Front half of a toy robot's glossy body; 200,000 a year, indoors. Datum (mm): x left, y rearward from the seam, z up from the floor.

- Dome: half-width 37 at z 55, z 7–83.5, apex y −44.5, z 35; superellipse exponents 2.45 above, 5.4 below, 3.4 deep.
- Rear-shell screws, 2 mm: (±20,−23,70), (±12,−31,20.5), (±29.2,−20,48).
- Shoulder axes: (±48.5,0,59.3), drooping 9°. Pegs, measured inward: Ø10.4 to 15.2, Ø9 to 18, flange Ø12.4 to 19.5, Ø8 to 22.3; stop tab R9.8 x 5.4. A greased O-ring, 9 x 1.5, is squeezed to 1.2 between each flange and its seat plate.
- Neck: Ø13.5, y −13.
- Trim panel, half outline (x,z): (7.6,44), (9.4,59.5), (13.6,66), (21.5,74.5), (24.5,88); bosses Ø4.4 at (±7,60.3).
- Circuit board: y −31, screw (0,29.7); microphone sleeve Ø8.2x4, z 66.5.
- Button: flange Ø13.4x1.2, seat y −41.8, z 51.5, travel 0.75.
- Windows: Ø8, flange Ø9.6, seat y −41.5, z 38, x 0/±10.3.
- Pod hooks: |x| 25.2–28.6, z 19.5–25.5, tip y −25.6; 112 N outward.
- Gear cases: |x|>31, z<29.4, y>−29.7.
- Arm pull: 67 N sideways, 53 from shoulder.

The shell has to look clean outside and hold a dozen neighbours inside. Injection-moulded ABS, 2 mm thick, suits both, and everything is laid out to draw along y.

A 1.5 mm lip locates the rear shell. If it followed each peg's round bore past the seam, it would close in by 0.2 mm a side. That would be an undercut, and leave 10.2 mm for a peg of 10.4. So the bore runs straight on through the lip, 10.7 mm wide. Inner screw bosses are 4 mm across, with 1.2 mm walls round a 1.6 mm pilot. That is 0.6 of the shell's wall; draft brings it to 1.4–1.5 mm, a little over 0.7, at the root. The pilots are cored down to the wall, so no thick plug sinks the gloss.

The longest ribs need more care. Started at 1.4–1.6 mm with 0.55° a side, the shoulders' two plates, the outer plate's tie and the brim over each gear case would be 2.0 mm thick where they meet the shell, and a stop rib of 2.6 would come to 3.0. Sinks would show in front of each shoulder and over each gear case. So all of these start at 1.2 mm and draw from polished steel with 0.25° a side, which leaves 1.4–1.5 mm at the root, as at the bosses.

The outer plate gives up 0.3 mm for this on its outer face, and the peg's seat lies at 15.5. The arm's designer is asked to carry the Ø10.4 on from 15.2 to 15.5, so that the O-ring stays squeezed to 1.2; an arm that stopped at 15.2 would let it open to its full 1.5 and hold nothing.

The stop rib spans only 3.4 mm between the plates, so 1.2 mm will do. A child's twist of 0.45 N m puts 450 / 8.1 = 56 N on it. That bends some 4 mm of its depth with 56 x 3.4 / 8 = 24 N mm, or 24 / (4 x 1.2² / 6) = 25 MPa, where ABS yields at some 40.

The arm's pull, 67 x 53 = 3,550 N mm, is held over about 8 mm of peg and puts some 440 N on the seats. Each peg therefore turns in two rib plates behind the wall, and a rib ties the screw under the shoulder to the flank.

The inner plate is wide for the arm that points up or down, for the force then runs along the seam, where the bore is split. A plate that reached only 5.2 mm above the axis and 5.8 below, round a bore of 4.1 radius, would fail. At 45° round the bore, 2.3 x 1.4 mm would carry half the force: 220 / (2.3 x 1.4) = 68 MPa in shear, where ABS takes some 25. So this plate runs into the wall above and reaches 11 mm below, which at 1.2 mm brings the shear to 220 / (8.1 x 1.2) = 23 MPa. It passes the rear shell's screw tube with just over 0.7 mm to spare.

The rear shell holds the other half of each peg. Its designer is asked for the same shoulder ribs, 1.2 mm at the seam with 0.25° a side, the same seat at 15.5 and as wide an inner plate, which there may run into the screw's tube.

The hook sockets leave 0.15 mm a side and are braced by an upright, a brim and a web to the nearest boss.

The trim panel lies in a bed 1 mm deep. The button's tube ends in a ledge that limits its travel. The line round each shoulder is a step, since a groove would not leave the mould.

The model, in build123d:

```python
"""Torso front."""

import math
from collections import namedtuple
from functools import cache
from build123d import *

X, Y, Z = Vector(1, 0, 0), Vector(0, 1, 0), Vector(0, 0, 1)
SIDES = (1, -1)  # left, right
DRAFT = 0.7
WALL = 2.0  # head and torso shells
RIB = 1.4
RECESS = 1.0  # depth of the beds for trim and cover
LIP, REVEAL = 1.5, 0.3  # the front shell's lip, and the seam that it leaves open
PLAY, LEAD_IN = 0.1, 0.3  # play on each side
BOSS = 4.4
PILOT = 1.6
SLIM_BOSS, SLIM_RIB = 4, 1.2  # behind the glossy shells: 0.6 of their wall, so that they don't sink
FINE_DRAFT = 0.25  # of the longest ribs, which draw from polished steel
SQUEEZED = 1.2
Form = namedtuple("Form", "half mid top bottom full_top full_bottom apex depth full side")
FLANGE = 1.5  # flanges and tabs that are trapped between shells
NECK_AT = Vector(0, -13, 86)
SPINDLE_D = 13.5
CHEST = Form(37, 55, 83.5, 7, 2.45, 5.4, 35, 44.5, 3.4, -1)
PANEL = ((7.6, 44, 3.5), (9.4, 59.5, 12), (13.6, 66, 20), (21.5, 74.5, 8), (24.5, 88, 1))
BIB_LINES = (((20.6, 32.8, 6), (22, 60, 14), (34, 80, 1)), ((25.6, 26, 7), (26.8, 60, 14), (37, 80, 1)))
FLANK_X, FLANK_Z = 35, 56  # the line round each shoulder: a step that leaves the mould
LINE_W, LINE_DEEP = 0.5, 0.3
BUTTON_Z = 51.5
BUTTON_SEAT, BUTTON_FLANGE_D, BUTTON_FLANGE_T = -41.8, 13.4, 1.2
BUTTON_TRAVEL = 0.75
MIC_Z, MIC_HOLE = 66.5, 2
SLEEVE_D, SLEEVE_H = 8.2, 4
WINDOW_Z = 38
WINDOW_PITCH = 10.3
WINDOW_D = 8
WINDOW_SEAT = -41.5
WINDOW_FLANGE_D = 9.6
WINDOW_XS = (-WINDOW_PITCH, 0, WINDOW_PITCH)
CHEST_BOARD_Y = -31
PANEL_SCREWS, CHEST_SCREW = ((7, 60.3), (-7, 60.3)), (0, 29.7)
SHOULDER_SCREW = (29.2, 48, -20)  # one under each shoulder keeps the seam shut when an arm is pulled sideways
TORSO_SCREWS = tuple((s * x, z, y) for x, z, y in ((20, 70, -23), (12, 20.5, -31), SHOULDER_SCREW) for s in SIDES)  # x, z, where the bosses meet
SHOULDER_AT = (48.5, 0, 59.3)
DROOP = 9  # of the shoulder axis, so that a raised fist passes the ear
PEG_D = 10.4
SEAT_T = -15.5  # the arm's Ø10.4 has to run on to here
SEAT_PLATE = 1.3
JOURNAL_D = 9
PEG_FLANGE_D = 12.4
PEG_TAB_W = 5.4
PEG_FLANGE_T = SEAT_T - SEAT_PLATE - SQUEEZED
STUB_D, STUB_PLATE_T, STUB_END = 8, -20.2, -22.3  # the peg's end turns in a second plate, 8 from the wall, which takes a sideways pull at the fist
POD_X = 54
HOOK_X, HOOK_Y, HOOK_Z = (-28.8, -25.4), (-25.6, -22, -18.4), (19.5, 25.5)  # its finger; tip, front and back of its root; height
HOOK_PLAY = 0.15
CASE_BULGE = -23
BULGE = ((-29.7, 4.5, 2), (-0.3, 4.5, 2), (-0.3, 29.4, 2), (-22, 29.4, 5), (-29.7, 21.7, 5))
CUT = Mode.SUBTRACT


def lean(length, degrees=DRAFT):
    return length * math.tan(math.radians(degrees))


def around(middle, size):
    return middle - size / 2, middle + size / 2


def block(x, y, z):
    (x0, x1), (y0, y1), (z0, z1) = sorted(x), sorted(y), sorted(z)
    return Solid.make_box(x1 - x0, y1 - y0, z1 - z0, Plane((x0, y0, z0)))


def peg(at, way, d, length, draft=DRAFT):
    """A boss or a hole, d across at its start; it widens along the way by the draft."""
    plane = Plane(at, z_dir=way)
    return Solid.make_cone(d / 2, d / 2 + lean(length, draft), length, plane) if draft else Solid.make_cylinder(d / 2, length, plane)


def profile(corners):
    """The sketch of a round piece, from (radius, height) corners."""
    return Face(Wire.make_polygon([(r, 0, z) for r, z in corners]))


def turned(corners, plane=Plane.XY):
    """That sketch, revolved about the plane's z."""
    return Solid.revolve(profile(corners), 360, Axis.Z).transform_shape(plane.reverse_transform)


def bore(at, way, d, length, draft=0.0, lead=LEAD_IN):
    """A hole with a lead-in at its mouth."""
    return turned([(0, 0), (d / 2 + lead, 0), (d / 2, lead), (d / 2 + lean(length, draft), length), (0, length)], Plane(at, z_dir=way))


def spot(axis, level, u, v):
    """A point of a sketch across that axis: u, v are y, z across x; x, z across y; x, y across z."""
    return Vector(*{"x": (level, u, v), "y": (u, level, v), "z": (u, v, level)}[axis])


def rounded(corners, axis, level, grow=0.0):
    """An outline of (u, v, radius) corners, anticlockwise, grown outward; a radius of 0 stays sharp."""
    points, arcs = [Vector(*c[:2]) for c in corners], []
    for k, p in enumerate(points):
        a, b = (p - points[k - 1]).normalized(), (points[(k + 1) % len(points)] - p).normalized()
        out = (a + b).cross(Z) / (1 + a.dot(b))
        turn, radius = math.atan2(a.cross(b).Z, a.dot(b)), corners[k][2] if len(corners[k]) > 2 else 0
        radius = max(radius + math.copysign(1, turn) * grow, min(radius, 1) / 2) if radius else 0
        p, leg = p + out * grow, radius * math.tan(abs(turn) / 2)
        ends = (p - a * leg, p + (b - a).normalized() * radius * (1 / math.cos(turn / 2) - 1), p + b * leg) if radius else (p,)
        arcs.append([spot(axis, level, q.X, q.Y) for q in ends])
    edges = []
    for arc, following in zip(arcs, arcs[1:] + arcs[:1]):
        if len(arc) == 3:
            edges.append(Edge.make_three_point_arc(*arc))
        edges.append(Edge.make_line(arc[-1], following[0]))
    return Wire(edges)


def prism(corners, axis, start, end, grow=0.0, draft=DRAFT):
    """That outline from start to end along the axis; it widens on the way by the draft."""
    return Solid.make_loft([rounded(corners, axis, start, grow), rounded(corners, axis, end, grow + lean(abs(end - start), draft))], ruled=True)


def oblong(u, v, radius=0):
    (u0, u1), (v0, v1) = sorted(u), sorted(v)
    return (u0, v0, radius), (u1, v0, radius), (u1, v1, radius), (u0, v1, radius)


def both_sides(half):
    """The whole outline from its +u half."""
    return (*half, *((-c[0], *c[1:]) for c in reversed(half) if c[0]))


def stroke(a, b, width):
    """The outline of a slot from a to b."""
    a, b = Vector(*a), Vector(*b)
    along = (b - a).normalized() * (width / 2)
    across = Z.cross(along)
    return [(p.X, p.Y, 0.45 * width) for p in (a - along - across, b + along - across, b + along + across, a - along + across)]


def rim(form, inset, y, size=1.0):
    """A shell's outline at y, drawn in by inset and scaled about its apex."""
    points, count = [], 36
    for k in range(count):
        c, s = math.cos(a := math.tau * (k - 7) / count), math.sin(a)
        n, high = (form.full_top, form.top - form.mid) if s > 0 else (form.full_bottom, form.mid - form.bottom)
        n += inset * (n - 2) / 20
        r = (abs(c) ** n + abs(s) ** n) ** (-1 / n)
        points.append(Vector((form.half - inset) * r * c * size, y, form.apex + (form.mid + (high - inset) * r * s - form.apex) * size))
    return Wire([Edge.make_spline(points, periodic=True, parameters=list(range(count + 1)))])


def rim_prism(form, inset, start, end, size=1.0):
    return Solid.make_loft([rim(form, inset, start), rim(form, inset, end, size)], ruled=True)


@cache
def dome(form, inset=0.0):
    """The body of a half shell, drawn in by inset, lofted from a little past the seam to its apex."""
    depth, n = form.depth - inset, form.full + inset * (form.full - 2) / 20
    taper = lean(1, 1) / (form.apex - form.bottom)
    rows = [(-0.125 * depth, 1)]
    for k in range(13):
        c, s = math.cos(a := math.radians(7.2 * k)), math.sin(a)
        r = (c**n + s**n) ** (-1 / n)
        rows.append((depth * r * s, r * c))
    return Solid.make_loft([rim(form, inset, form.side * y, size * (1 - taper * y)) for y, size in rows])


@cache
def beyond(form, inset):
    """All that lies outside that dome, on its side of the seam."""
    return block((-70, 70), (-form.side * 2.5, form.side * 70), (-70, 110)).cut(dome(form, inset))


def sunk(form, depth, *prisms):
    """What is cut away to sink those prisms into a shell's face."""
    return [s for each in prisms for s in each.cut(dome(form, depth)).solids()]


def rooted(form, *ribs, inset=WALL - 0.6):
    """Ribs and bosses, trimmed to end inside a shell's wall."""
    return [s for rib in ribs for s in rib.cut(beyond(form, inset)).solids()]


def half_shell(form):
    """A bare half shell: the front one has the lip, the rear one its rebate."""
    shell = dome(form).cut(dome(form, WALL))
    past = lambda start, end: block((-60, 60), (start, end), (-60, 100))
    if form.side < 0:
        return shell.cut(past(LIP, 9)).cut(past(0, 5).cut(rim_prism(form, WALL / 2 + PLAY / 2, -1, 6)))
    return shell.cut(past(-9, REVEAL)).cut(rim_prism(form, WALL / 2 - PLAY / 2, -1, LIP))


def rib(form, x, z, start=None, draft=0.55):
    """A rib that runs from the seam into a half shell."""
    start = (LIP + 2 * PLAY if form.side > 0 else -PLAY) if start is None else start
    return prism(oblong(x, z), "y", start, form.side * 48, draft=draft)


def pilot(at, way, length):
    return bore(at, way, PILOT, length, -0.55)


def slim_bosses(form, *places):
    """Screw bosses from those points to a shell's wall."""
    return rooted(form, *(peg(at, Y * form.side, SLIM_BOSS, 25, 0.55) for at in places))


def cored_pilots(form, *places):
    """Their pilots go right down to the wall, so that no solid plug is left behind the show face."""
    way = Y * form.side
    depth = lambda at: max((hit - at).dot(way) for hit, _ in dome(form, WALL).find_intersection_points(Axis(at, way)))
    return [pilot(at, way, round(depth(Vector(at)), 1)) for at in places]


def shoulder_plane(side):
    """z points outward along the shoulder's axis, y up."""
    x, y, z = SHOULDER_AT
    return Plane((side * x, y, z), x_dir=Y * side, z_dir=(side * math.cos(math.radians(DROOP)), 0, -math.sin(math.radians(DROOP))))


def shoulder_ribs(form):
    """For each shoulder, the two plates that its peg turns in, the rib that ties the outer one to the wall, and the rib that the peg's tab stops on."""
    ribs, stop = [], PEG_TAB_W / 2 + 0.03
    for s in SIDES:
        way, place = s * form.side, shoulder_plane(s).location
        start = LIP + 2 * PLAY if form.side > 0 else PLAY
        ribs.append(place * prism(oblong((-8, 9), (SEAT_T - SEAT_PLATE + 0.02, SEAT_T - 0.07)), "x", way * start, way * 45, draft=FINE_DRAFT))
        ribs.append(place * prism(oblong((-11, 12), (STUB_PLATE_T - SLIM_RIB, STUB_PLATE_T)), "x", way * start, way * 45, draft=FINE_DRAFT))  # it runs into the wall above
        ribs.append(place * prism(oblong((-7.9, -7.9 + SLIM_RIB), (SEAT_T - 0.5, SEAT_T + 6)), "x", way * start, way * 45, draft=FINE_DRAFT))
        ribs.append(place * prism(oblong((stop, stop + SLIM_RIB), (STUB_PLATE_T - 0.5, SEAT_T - 0.5)), "x", way * (PEG_FLANGE_D / 2 + 0.6), way * 45, draft=FINE_DRAFT))
    return rooted(form, *ribs)


def shoulder_seats():
    stub, journal, peg_r, step = STUB_D / 2 + PLAY, JOURNAL_D / 2 + PLAY, PEG_D / 2 + PLAY, PEG_FLANGE_T - FLANGE / 2
    return [turned([(0, STUB_END), (stub, STUB_END), (stub, step), (journal, step), (journal, SEAT_T), (peg_r, SEAT_T), (peg_r + 0.15, 20), (0, 20)], shoulder_plane(s)) for s in SIDES]


def lip_slots():
    """Past the seam the pegs' bores run straight on, so that the lip leaves the mould and passes the pegs."""
    slot = oblong(around(0, PEG_D + 2 * PLAY), (SEAT_T - 2, SEAT_T + 6))
    return [shoulder_plane(s).location * prism(slot, "x", 0, s * (LIP + 1), 0.05) for s in SIDES]


def bib_lines(start, end):
    """Thin walls along y: where they meet a shell, its panel lines run."""
    return [prism(both_sides(loop), "y", start, end, LINE_W / 2, 0).cut(prism(both_sides(loop), "y", -60, 60, -LINE_W / 2, 0)) for loop in BIB_LINES]


def flank_lines(form):
    """The line round each shoulder is a step, which draws out of the mould."""
    flank = block((FLANK_X, 40), (-2 * form.side, 40 * form.side), (FLANK_Z, form.top))
    pad = dome(form, LINE_DEEP).split(Plane.YZ.offset(FLANK_X)).faces().sort_by(Axis.X)[0]
    step = flank.cut(Solid.extrude(pad, X * 6))
    return [step, step.mirror(Plane.YZ)]


def panel_bed():
    return prism(both_sides(PANEL), "y", 2, -50, PLAY)


def case_arches():
    """Where the gear cases reach under the torso."""
    x, (front, _, _), (_, top, _) = POD_X + CASE_BULGE - 0.4, BULGE[0], BULGE[2]
    side_view = prism(((front, -10, 0), (4, -10, 0), (4, top + 0.4, 0), *BULGE[3:]), "x", -60, 60, 0.4, 0)
    return [prism(oblong((s * x, s * 55), (-8, 40)), "y", -40, 4) & side_view for s in SIDES]


def neck_slot():
    r = SPINDLE_D / 2 + 0.3
    return prism(((r + 0.3, 5, 0), (-r - 0.3, 5, 0), (-r, NECK_AT.Y - r, r - 0.3), (r, NECK_AT.Y - r, r - 0.3)), "z", 74, 110, draft=0)


def hook_room(side):
    """The outline of the socket for that pod's hook, seen from the front."""
    return oblong((side * (POD_X + HOOK_X[0] - HOOK_PLAY), side * (POD_X + HOOK_X[1] + HOOK_PLAY)), (HOOK_Z[0] - HOOK_PLAY, HOOK_Z[1] + HOOK_PLAY))


def hook_sockets():
    """An upright ties each to a brim over the gear case's arch, and a web to the nearest screw boss."""
    mouth, (x, z, y), ((inner, low, _), _, (outer, high, _), _) = HOOK_Y[1] - 0.3, TORSO_SCREWS[2], hook_room(1)
    box = prism(oblong((inner, outer + 4), (low, high)), "y", mouth, -45, RIB, 0.55)
    arch = BULGE[2][1] + 0.7
    upright, brim = prism(oblong((outer + 0.1, outer + 1.5), (high, arch + 1)), "y", mouth - 0.3, -45, draft=0.55), rib(CHEST, (outer - 0.3, 45), (arch, arch + SLIM_RIB), draft=FINE_DRAFT)
    web = prism(stroke((x + SLIM_BOSS / 2, z), (inner - 0.8, sum(HOOK_Z) / 2), SLIM_RIB), "y", y - 0.3, -45, draft=0.55)
    return rooted(CHEST, *(each for left in (box, upright, brim, web) for each in (left, left.mirror(Plane.YZ))))


def hook_pockets():
    """They have a lead-in, and are cored down to the wall."""
    mouth = HOOK_Y[1] - 0.3
    lofts = [Solid.make_loft([rounded(hook_room(s), "y", y, grow) for y, grow in ((mouth + 0.1, 0.6), (mouth - 0.6, 0.03), (-42, -0.13))], ruled=True) for s in SIDES]
    return [pocket & dome(CHEST, WALL + 0.05) for pocket in lofts]


BUTTON_ROOM, BUTTON_LEDGE = BUTTON_FLANGE_D + 0.8, BUTTON_SEAT + BUTTON_FLANGE_T + BUTTON_TRAVEL


def chest_holes():
    """What is sunk from the front: the button's room with its keyway, and the holes for the microphone and the panel's bosses."""
    return [peg((0, BUTTON_LEDGE, BUTTON_Z), -Y, BUTTON_ROOM, 10), block(around(0, 2.6), (BUTTON_LEDGE, -50), (BUTTON_Z, BUTTON_Z + BUTTON_ROOM / 2 + 0.7)),
            peg((0, CHEST_BOARD_Y - 1, MIC_Z), -Y, MIC_HOLE + 0.4, 15), *(peg((x, CHEST_BOARD_Y - 3, z), -Y, BOSS + 2 * PLAY, 20) for x, z in PANEL_SCREWS)]


def flank_ribs(form, start=None):
    """They tie the screws under the shoulders to the flanks."""
    x, z, _ = SHOULDER_SCREW
    return rooted(form, *(rib(form, (s * x, s * form.half), around(z, SLIM_RIB), start) for s in SIDES))


board = CHEST_BOARD_Y
bosses = [(x, y, z) for x, z, y in (*TORSO_SCREWS, (*CHEST_SCREW, board))]
with BuildPart() as part:
    add(half_shell(CHEST))
    add(shoulder_ribs(CHEST))
    add(slim_bosses(CHEST, *bosses))
    add(flank_ribs(CHEST, SHOULDER_SCREW[2] - 0.3))
    add(hook_sockets())
    add(hook_pockets(), mode=CUT)
    add(rooted(CHEST, peg((0, board, BUTTON_Z), -Y, BUTTON_ROOM + 2, 20), peg((0, board, MIC_Z), -Y, SLEEVE_D + 2.4, 20)))
    add(rooted(CHEST, prism(stroke((-WINDOW_PITCH, WINDOW_Z), (WINDOW_PITCH, WINDOW_Z), WINDOW_FLANGE_D + 1), "y", WINDOW_SEAT, -50)))
    add(sunk(CHEST, RECESS, panel_bed()), mode=CUT)
    add(sunk(CHEST, LINE_DEEP, *bib_lines(2, -50)), mode=CUT)
    add(flank_lines(CHEST), mode=CUT)
    add([*shoulder_seats(), *case_arches(), neck_slot()], mode=CUT)
    add(lip_slots(), mode=CUT)
    add(chest_holes(), mode=CUT)
    add([peg((0, BUTTON_LEDGE - 0.5, BUTTON_Z), Y, BUTTON_ROOM - 2.4, 12), peg((0, board - SLEEVE_H, MIC_Z), Y, SLEEVE_D, 6)], mode=CUT)
    add([bore((x, WINDOW_SEAT, WINDOW_Z), -Y, WINDOW_D + 2 * PLAY, 8) for x in WINDOW_XS], mode=CUT)
    add(cored_pilots(CHEST, *bosses), mode=CUT)

result = part.part
```
